- Housing of the servomotor that drives a robot's shoulder. z runs rearward from the mounting face.
- Mounting: a 60 mm bore, 9 mm deep, and four M5 threads on a 138 mm circle. The cap screws have 8.5 mm heads and are put in from behind.
- Stator: 115 mm outside, 50 mm long, its middle at z = 40.5. It is glued into the housing, and the glue carries the torque. The windings stand out 6.5 mm at both ends, 109.4 mm across.
- Shaft: 20 mm. Front bearing 20 × 32 × 7 from z = 1 to 8; in front of it a lip seal 20 × 35 × 7.
- Rear: an end shield with a 115 mm spigot, 1.5 mm long, closes the housing at z = 74 with four M3 screws on a 121.5 mm circle.
- Torque: 8.2 N m continuous, 20 N m peak. The stator's heat must get out.
- Quantity: 400 a year.

The stator heats up and the bearing must run true to it, so I want one piece that conducts well and has its bores on one axis. That means 6061-T6, turned from bar.

The barrel is 128 mm outside. The mounting screws' heads reach in to a radius of 64.75 mm, so a barrel of 64 mm radius just clears them. Round the 115.05 mm stator bore that leaves a 6.5 mm wall, enough for the M3 threads in the rear rim. The stator rests on a step at z = 15.5, where the bore narrows to 111.5 mm and still clears the windings.

The 8 mm flange holds the bearing seat, and the 8 mm spigot holds the seal. A 28 mm lip between them is the shoulder for both. The spigot is 0.08 mm under its bore, so it centres the motor and still slides in.

The flange is milled to 129 mm across its four flats, with the screw holes in the corners.

The part in CadQuery (millimetres):

```python
"""Long motor housing."""

import math
import cadquery as cq

PILOT = 0.04  # play of a spigot, off the shaft
SEAT = 0.01  # interference of a ball bearing's rings: k6 on the shaft, M7 in the housing
LEAD_IN = 0.5
PITCH = {3: 0.5}
CLEARANCE = {5: 5.5}

LONG_STACK = 50
STATOR_D = 115
WINDING = 6.5
MOTOR_SPIGOT, MOTOR_FLANGE, MOTOR_BARREL, MOTOR_FLAT, MOTOR_WALL = 60, 148, 128, 64.5, 8
STACK_Z = MOTOR_WALL + 1 + WINDING

stack = LONG_STACK
start = -8
end = STACK_Z + stack + WINDING + 2

spigot_r = MOTOR_SPIGOT / 2 - PILOT
flange_r = MOTOR_FLANGE / 2
barrel_r = MOTOR_BARREL / 2
seat_r = (32 - SEAT) / 2
winding_r = (STATOR_D - 3.5) / 2
stator_r = (STATOR_D + 0.05) / 2

# (radius, z) from start to end, with every square outer edge chamfered
outside = [
    (spigot_r - LEAD_IN, start),
    (spigot_r, start + LEAD_IN),
    (spigot_r, 0),
    (flange_r - LEAD_IN, 0),
    (flange_r, LEAD_IN),
    (flange_r, MOTOR_WALL - LEAD_IN),
    (flange_r - LEAD_IN, MOTOR_WALL),
    (barrel_r, MOTOR_WALL),
    (barrel_r, end - LEAD_IN),
    (barrel_r - LEAD_IN, end),
]
inside = [
    (17.5 + LEAD_IN, start),
    (17.5, start + LEAD_IN),
    (17.5, -1),
    (14 + LEAD_IN, -1),
    (14, -1 + LEAD_IN),
    (14, 1 - LEAD_IN),
    (14 + LEAD_IN, 1),
    (seat_r, 1),
    (seat_r, MOTOR_WALL - LEAD_IN),
    (seat_r + LEAD_IN, MOTOR_WALL),
    (winding_r, MOTOR_WALL),
    (winding_r, STACK_Z - LEAD_IN),
    (winding_r + LEAD_IN, STACK_Z),
    (stator_r, STACK_Z),
    (stator_r, end - LEAD_IN),
    (stator_r + LEAD_IN, end),
]
housing = (
    cq.Workplane("XZ")
    .polyline(outside + inside[::-1])
    .close()
    .revolve(360, (0, 0, 0), (0, 1, 0))
)

# flange flats
housing = housing.intersect(cq.Workplane("XY").box(2 * MOTOR_FLAT, 2 * MOTOR_FLAT, 200))

# mounting holes
mounting_holes = (
    cq.Workplane("XY")
    .polarArray(138 / 2, 45, 360, 4)
    .circle(CLEARANCE[5] / 2)
    .extrude(MOTOR_WALL)
)
housing = housing.cut(mounting_holes)

# end shield threads
floor = end - 9
core, drilled = 3 / 2 - PITCH[3] / 2, floor - 3 * PITCH[3]
thread = (
    cq.Workplane("XZ")
    .polyline([
        (0, end),
        (3 / 2, end),
        (3 / 2, floor),
        (core, floor),
        (core, drilled),
        (0, drilled - core * math.tan(math.radians(20))),
    ])
    .close()
    .revolve(360, (0, 0, 0), (0, 1, 0))
    .val()
)
threads = (
    cq.Workplane("XY")
    .polarArray(121.5 / 2, 45, 360, 4)
    .eachpoint(lambda loc: thread.moved(loc))
)

result = housing.cut(threads)
```
